- Ties one end of a mower's fuel tank to the frame, so that the tank cannot rock on its feet.
- Datum: an M10 bolt that points fore and aft through an upright frame gusset, at the gusset's front face.
- The tank's flat end is 32 mm inboard of the bolt. It reaches from 4 mm behind the gusset's face to 72 mm in front of it, and from 72 mm below the bolt to 94 mm above. It is thin sheet, 1.5 mm.
- A frame post stands 15 mm outboard of the bolt. The weld in the corner between it and the gusset's front face runs past the bolt and needs 5 mm.
- Load: 200 N fore and aft, from a full 8 kg tank jolted at 5 g and held by two stays.
- Outdoors, with vibration. 600 a year.

Two faces at right angles, one to bolt and one to weld, call for a single fold. I take 4 mm S355, 32 mm high, laser-cut and bent on the press brake.

The bolted leg lies on the gusset and runs from the tank's end to 10 mm past the bolt, which leaves the post its 5 mm for the weld. The other leg reaches 40 mm forward along the tank. The fold's outside radius takes 8 mm of that, so 32 mm lies flat on the tank for the weld. That length spreads the load over the thin sheet, which would soon crack round a short weld.

The tank pulls about 30 mm from the bolt, so the bolted leg sees 200 × 30 = 6 N m. Even through the 11 mm hole, where 21 × 4 mm remains, that is 107 MPa.

The inside of the fold has a 4 mm radius and its flat begins 24 mm from the bolt, so an M10 nut and its socket have room.

The model, in CadQuery:

```python
"""Tank stay. Ties an end of the tank to a post gusset, so that the tank cannot rock on its feet."""

import cadquery as cq

THICK_PLATE = 12
RAIL_OUT = 324
GUSSET_BOLT = (297, 498)
TANK_HALF = 265
FOOT_T = 4
STAY_H, STAY_LAP = 32, 40
CLEARANCE = {5: 5.5, 6: 6.6, 8: 9, 10: 11, 12: 13, 16: 16.5}


end, reach = TANK_HALF - GUSSET_BOLT[0], RAIL_OUT - THICK_PLATE - GUSSET_BOLT[0] - 5  # short of the post's weld
stay = (
    cq.Workplane("XY")
    .polyline([
        (reach, 0),
        (end, 0),
        (end, -STAY_LAP),
        (end + FOOT_T, -STAY_LAP),
        (end + FOOT_T, -FOOT_T),
        (reach, -FOOT_T),
    ])
    .close()
    .extrude(STAY_H / 2, both=True)
)
stay = stay.edges(cq.selectors.NearestToPointSelector((end, 0, 0))).fillet(2 * FOOT_T)
stay = stay.edges(cq.selectors.NearestToPointSelector((end + FOOT_T, -FOOT_T, 0))).fillet(FOOT_T)
stay = stay.faces(">Y").workplane(origin=(0, 0, 0)).hole(CLEARANCE[10])

result = stay
```
